A control cabinet's screwed-on door is a flat sheet, 840 × 1150 × 1.5 mm and about 12 kg with its handles. It is floppy, and one person has to hold it while setting ten screws.

This part is welded to the door's inner face to cure both.

- Doorway: 760 wide, 1070 high, with 10 mm corner radii, in a 2 mm wall.
- The door's inner face ends up 2 mm in front of that wall.
- A foam seal lies on the door, starting 1 mm outside the doorway's edge.
- Screws hold the door along all four edges, outside the seal.
- Inside, 40 mm behind the wall are free.
- Before the first screw is in, the door's holes should already be within about 1 mm of their height.
- Hosed-down hall; twenty a year.

A rib that stands inside the doorway can stiffen the sheet and also hang it on the sill. I bend one strip of 304, 1.5 mm thick and 24 mm deep, into a U, 752 mm wide and 1,062 mm high. It takes two bends and no corner joint. The top stays open, where the door's own screws hold the edge.

On edge, the strip has 1.5 × 24³/12 = 1,728 mm⁴. A 100 mm band of the door sheet has 28.

The 24 mm depth passes the 2 mm gap and the 2 mm wall and reaches 20 mm inside, so the sill carries the door's weight while it is being screwed on. It doesn't keep the door upright: the centre of gravity lies about 2 mm in front of the wall, and a door that is let go tips outward. Keep a hand on its upper half until the top middle screw is in, and take that screw out last. The U's foot lies 1 mm above the sill when the door is in place. Hung there, the door is 1 mm low and needs only a nudge. Each side has 4 mm of play, and the bends' 11.5 mm outer radius clears the doorway's corners.

The model, in CadQuery:

```python
"""Door frame. x runs across from the door's middle and y up from the hall's floor, with the middle of door and doorway at y = 700; z = 0 is the door's inner face, and the cabinet's inside lies toward -z."""

import cadquery as cq

DOORWAY = (760, 1070)
DOOR_SHEET, DOOR_MIDDLE, DOOR_FRAME = 1.5, 700, 24  # the frame stiffens the door, and rests it on the doorway's sill while its screws are set

BEND_RADIUS = 10  # inner radius
width, height = DOORWAY[0] - 8, DOORWAY[1] - 8
bottom = DOOR_MIDDLE - 3 - height / 2

# the space inside the sheet, open at the top
inside = (
    cq.Workplane("XY", origin=(0, bottom + DOOR_SHEET, -DOOR_FRAME))
    .box(width - 2 * DOOR_SHEET, height - DOOR_SHEET, DOOR_FRAME, centered=(True, False, False))
    .edges("|Z and <Y")
    .fillet(BEND_RADIUS)
)

frame = (
    cq.Workplane("XY", origin=(0, bottom, -DOOR_FRAME))
    .box(width, height, DOOR_FRAME, centered=(True, False, False))
    .edges("|Z and <Y")
    .fillet(BEND_RADIUS + DOOR_SHEET)
    .cut(inside)
)

result = frame
```
